- This cap closes the rear of a servo motor over its encoder. It also carries the feedback lead's hood.
- Measure from the rim's plane, rearward, and from the motor's axis; x across, y up.
- It fits a spigot 52.95 mm across and 3 mm long, with 1 mm O-ring cord on a groove floor of 51.4 mm.
- Four M2.5 x 8 screws go forward into the shield at (±26.5, ±17).
- The encoder is 46 mm across and reaches 19.5 mm. Its feet, near the rim, reach 26 mm from the axis.
- A plug of 8.4 x 2.8 mm enters from above, centred at 14.9 mm.
- The hood needs a flat 30 mm above the axis, 25.8 mm wide, from 4.5 to 20.5 mm, with two M2.5 screws at x ±10.4, 16.5 mm from the rim.
- Room: 37 mm long, 68 mm wide.
- Service must be able to pull it off its O-ring.
- IP65, up to 112 °C, 20,000 a year.

A deep cup with ears and a flat pad would be mostly swarf if milled, so at 20,000 a year it is die-cast in A380. The rim, its bore, the pad, the window and the holes are machined.

The cup is round, 57.2 mm across and 22 mm long. Its end wall is 1.7 mm and starts 20.3 mm from the rim, 0.8 mm behind the encoder. The 53 mm seat squeezes the O-ring by a fifth, and a flared mouth leads it in.

Two ears, 3.8 mm thick, take the four screws outside the seal and leave 4.2 mm of each screw in the shield.

On top a pad 26.6 mm wide is milled flat at 30 mm. Its 12 x 5 mm window clears the plug by at least 1 mm all round. Ribs inside back the hood's tapped holes, which stay blind so that they open no leak.

Two notches in the rim, 8 mm wide and 1 mm deep, let a screwdriver lift the cover.

CAD program (CadQuery, mm):

```python
"""Encoder cover."""

from math import cos, hypot, radians, sin, tan
import cadquery as cq

SHIELD_X = -92
COVER_X = -102.5
REAR_X = -124.5
SHIELD_L = SHIELD_X - COVER_X
COVER_L = COVER_X - REAR_X
DRAFT = 1
SLOPE = tan(radians(DRAFT))
CAST_R = 0.5
BODY_W = 60
BODY_FLAT = 39.4
EDGE_R = 1.5
COVER_SEAT_D = 53
SEAT_L = 3.5
WINDOW_R = 2
WINDOW_DEPTH = 5.4
COVER_D, COVER_EAR_T, COVER_SCREW_X, COVER_SCREW_Y, PAD_W = 57.2, 3.8, 26.5, 17, 26.6
COVER_WALL, FEEDBACK_WINDOW, FEEDBACK_WINDOW_X, PAD_STOCK = 1.7, (12, 5), -117.4, 0.7
PRY_W, PRY_DEPTH, PRY_R, PRY_ANGLES = 8, 1, 27.5, (180, 270)  # notches for a screwdriver, on the far side and underneath
HOOD_HOLE_D = 2.8
FEEDBACK_HOOD_X = -119
FEEDBACK_SCREW_Y = 10.4
HOOD_TAP = (2.5, 2.05, 4.6, 5.4)


def polar(r, angle):
    return r * cos(radians(angle)), r * sin(radians(angle))


def corners(x, y):
    return [(x, y), (-x, y), (-x, -y), (x, -y)]


def tapped_hole(thread, drill, length, depth):
    """The room of a blind tapped hole, running along -Y from the origin."""
    return (
        cq.Workplane("XY")
        .polyline([(0, 1), (thread / 2, 1), (thread / 2, -length), (drill / 2, -length), (drill / 2, -depth),
                   (0, -depth - 0.3 * drill)])
        .close()
        .revolve(360, (0, 0, 0), (0, 1, 0))
    )


def window(width, length):
    """The room of a plug's window, running along -Y from the origin."""
    return cq.Workplane("XZ").rect(width, length).extrude(WINDOW_DEPTH).edges("|Y").fillet(WINDOW_R)


def encoder_cover_body():
    floor = COVER_L - COVER_WALL
    ear_plan = (
        cq.Sketch()
        .rect(BODY_W - 2 * SHIELD_L * SLOPE, BODY_FLAT - 2 * SHIELD_L * SLOPE)
        .vertices()
        .fillet(EDGE_R)
    )
    ears = (
        cq.Workplane("XY")
        .placeSketch(ear_plan)
        .extrude(COVER_EAR_T, taper=2)
        .faces(">Z")
        .edges()
        .fillet(CAST_R)
    )

    pad_l = BODY_W / 2 + PAD_STOCK
    plan = (
        cq.Sketch()
        .circle(COVER_D / 2)
        .push([(0, pad_l / 2)])
        .rect(PAD_W, pad_l)
        .reset()
        .clean()
        .vertices(cq.selectors.BoxSelector((-PAD_W, COVER_D / 4, -1), (PAD_W, COVER_D / 2, 1)))
        .fillet(1.5)
    )
    cover = (
        cq.Workplane("XY")
        .placeSketch(plan)
        .extrude(COVER_L, taper=DRAFT)
        .faces(">Z")
        .edges()
        .fillet(1)
        .union(ears)
    )
    # The edges where the ears meet the round wall
    cover = (
        cover.edges()
        .filter(lambda edge: 0.5 < edge.Center().z < COVER_EAR_T + 0.1
                and all(hypot(v.X, v.Y) < COVER_D / 2 + 0.1 for v in edge.Vertices()))
        .fillet(0.4)
    )

    # Seat, room for the encoder and ribs under the hood screws
    r = COVER_SEAT_D / 2
    room = (
        cq.Workplane("XZ")
        .polyline([(0, 0), (r + 0.3, 0), (r, 0.6), (r, SEAT_L), (r - 0.35, SEAT_L + 0.35), (r - 0.8, floor), (0, floor)])
        .close()
        .revolve(360, (0, 0, 0), (0, 1, 0))
        .faces(">Z")
        .edges()
        .fillet(1.5)
    )
    cover = cover.cut(room)
    for x in (FEEDBACK_SCREW_Y, -FEEDBACK_SCREW_Y):
        rib = cq.Solid.makeCone(2.2, 2.2 - 7 * tan(radians(3)), 7, cq.Vector(x, 24, floor + 0.5), cq.Vector(0, 0, -1))
        cover = cover.union(cq.Workplane(obj=rib))
    return cover


pad_stock = cq.Workplane("XZ", origin=(0, BODY_W / 2, 0)).rect(2 * BODY_W, 2 * BODY_W).extrude(-5)
screw_holes = (
    cq.Workplane("XY", origin=(0, 0, -1))
    .pushPoints(corners(COVER_SCREW_X, COVER_SCREW_Y))
    .circle(HOOD_HOLE_D / 2)
    .extrude(COVER_L + 2)
)
notches = (
    cq.Workplane("XY")
    .pushPoints([polar(PRY_R + PRY_W / 2, angle) for angle in PRY_ANGLES])
    .rect(PRY_W, PRY_W)
    .extrude(PRY_DEPTH)
    .edges("|Z")
    .fillet(WINDOW_R)
)
cover = (
    encoder_cover_body()
    .cut(pad_stock)
    .cut(screw_holes)
    .cut(notches)
    .cut(window(*FEEDBACK_WINDOW).translate((0, BODY_W / 2, COVER_X - FEEDBACK_WINDOW_X)))
)
for side in (1, -1):
    cover = cover.cut(
        tapped_hole(*HOOD_TAP).translate((side * FEEDBACK_SCREW_Y, BODY_W / 2, COVER_X - FEEDBACK_HOOD_X))
    )

result = cover
```
